- Guards the cables that pass down the middle of a robot's base joint, and keeps the gearbox grease away from them.
- Datum: the turret's deck face; depths run downward on the joint's axis.
- Turret: bore of 61 mm from 0 to 18, then a step to 65 mm. The tube is fixed here and turns with the turret.
- Gear sleeve: turns round the tube, bore 65 mm, depth 51 to 128.
- Lip seal for a 62 mm shaft: in the fixed foot, depth 132 to 140. The foot's bore is 68 mm from 140 down.
- The tube ends at 166.
- Two plastic liners, one from each end: 58.08 mm diameter for 14 mm, then 56.5 mm. Each has a 57.8 mm bead whose square back lies 78.5 mm in.
- Motion ±165°, up to 175°/s; 0 to 40 °C.
- 200 a year.

Everything here is concentric, and a seal runs on one end, so the tube is turned from C45 and blackened. It comes up from below: a 61.04 mm seat presses into the 61 mm bore, and the 63 mm body stops at the step. That body leaves 1 mm all round inside the gear sleeve.

The lower end is a land of 62 mm, ground for the lip seal. It runs from depth 128 to 164.5, past the seal on both sides. The taper at its end is too small to let the lip slide on by itself: it starts at 61.2 mm, where a 62 mm shaft should start at 58 mm or less, and the liner's bore leaves no wall for that. So the seal must go on over a greased, tapered plug that stands in the tube's mouth, grows from 58 to 61.2 mm, and is drawn out from below afterwards.

Inside, the bore is 57 mm. Each end opens to 58 mm for 16 mm, which grips a liner by 0.08 mm. Plastic loses that grip in the cold, so a groove of 58 mm diameter and 10 mm width lies in the middle. Both liners' beads snap into it from opposite sides and can't creep out.

The part in CadQuery (millimetres):

```python
"""J1 cable tube. Here z points up and the turret's deck face lies at z = 292, so a depth in the brief is 292 - z."""

import cadquery as cq

TIGHT = 0.04
LINER_SEAT_L = 16
LINER_GROOVE_W = 10
DECK = 292
SEAL_TUBE = (62, 80, 8)


def cable_tube(d, bore, start, land, land_end, seat, shoulder, end, liner_seat=0):
    """A cable tube along z, with a ground land for a seal or bush at its start and a ground press seat at its end. Both ends may be bored for liners, whose beads share a groove in the middle."""
    fit = seat + TIGHT
    if liner_seat:
        edge = (end - start - LINER_GROOVE_W) / 2
        mouth = [(liner_seat + 0.6, 0), (liner_seat, 1), (liner_seat, LINER_SEAT_L), (bore, LINER_SEAT_L + 1),
                 (bore, edge), (liner_seat, edge)]
    else:
        mouth = [(bore + 1.2, 0), (bore, 3)]
    profile = [(land - 0.8, start), (land, start + 1.5), (land, land_end), (d, land_end + 1),
               (d, shoulder), (fit, shoulder), (fit, end - 1), (fit - 0.6, end),
               *[(dia, end - z) for dia, z in mouth], *[(dia, start + z) for dia, z in mouth[::-1]]]
    return (
        cq.Workplane("XZ")
        .polyline([(dia / 2, z) for dia, z in profile])
        .close()
        .revolve(360, (0, 0, 0), (0, 1, 0))
    )


result = cable_tube(d=63, bore=57, start=126, land=SEAL_TUBE[0], land_end=164,
                    seat=61, shoulder=DECK - 18, end=DECK, liner_seat=58)
```
